A 5 g brass rack turns the pointer of a kitchen scale. It hangs on the weighing frame and must swing freely by about half a degree, so that a light spring can hold it against its pinion 21 mm above. We need the pivot for it, 100,000 a year. The rack is 1.5 mm thick with a 3 mm reamed bore; the frame behind it is 1.5 mm steel sheet with a 2 mm hole. The forces are tiny, under 0.1 N, but 1 mm at the rack is 127 g on the dial, so slop counts, and so does any clamping. Once fitted it never comes off.

The rack must be held for good and yet never be pinched, which calls for a shouldered rivet. The shoulder seats on the frame and is 1.7 mm long, so riveting the tail can't draw the head down on the 1.5 mm rack, which keeps 0.2 mm of end play.

The shoulder's diameter is 2.94 mm in the 3 mm bore. That 0.06 mm of play would be worth 7.6 g on the dial, but the rack's weight and the light spring keep it resting on the same side. A 5.5 mm head overlaps the bore by 1.25 mm all round and keeps the rack from tilting off.

The tail is headed 1.9 mm thick and 3.9 mm long, so that it passes the frame's 2 mm hole. It is upset behind the frame to 3.2 mm, swelling to fill its hole. C10C wire is soft enough for that, but so is the shoulder, which takes the whole riveting force: if it swells by 2%, it grips the rack. So the tail is spun over with a light force, not squashed in one stroke. The rivet is cold headed, which forms shoulder and head without cutting, and zinc plated.

CAD program (CadQuery, mm):

```python
"""Rack rivet, drawn as riveted. Before that its tail is straight, 1.9 mm thick and 3.9 mm long."""

import cadquery as cq

FRAME_T = 1.5
RACK_T = 1.5
RACK_PLAY = 0.1
RIVET_HEAD = (5.5, 1)
RIVET_D = 2.94
RIVET_TAIL = 2
RIVET_SET = (3.2, 0.8)
RIVET = [(RIVET_TAIL, FRAME_T), (RIVET_D, RACK_T + 2 * RACK_PLAY), RIVET_HEAD]


def stepped(z, *lengths):
    """A round piece that rises from z by (diameter, length)."""
    part = cq.Workplane("XY")
    for d, length in lengths:
        part = part.union(
            cq.Workplane("XY", origin=(0, 0, z)).circle(d / 2).extrude(length)
        )
        z += length
    return part


result = stepped(-FRAME_T - RIVET_SET[1], RIVET_SET, *RIVET)
```
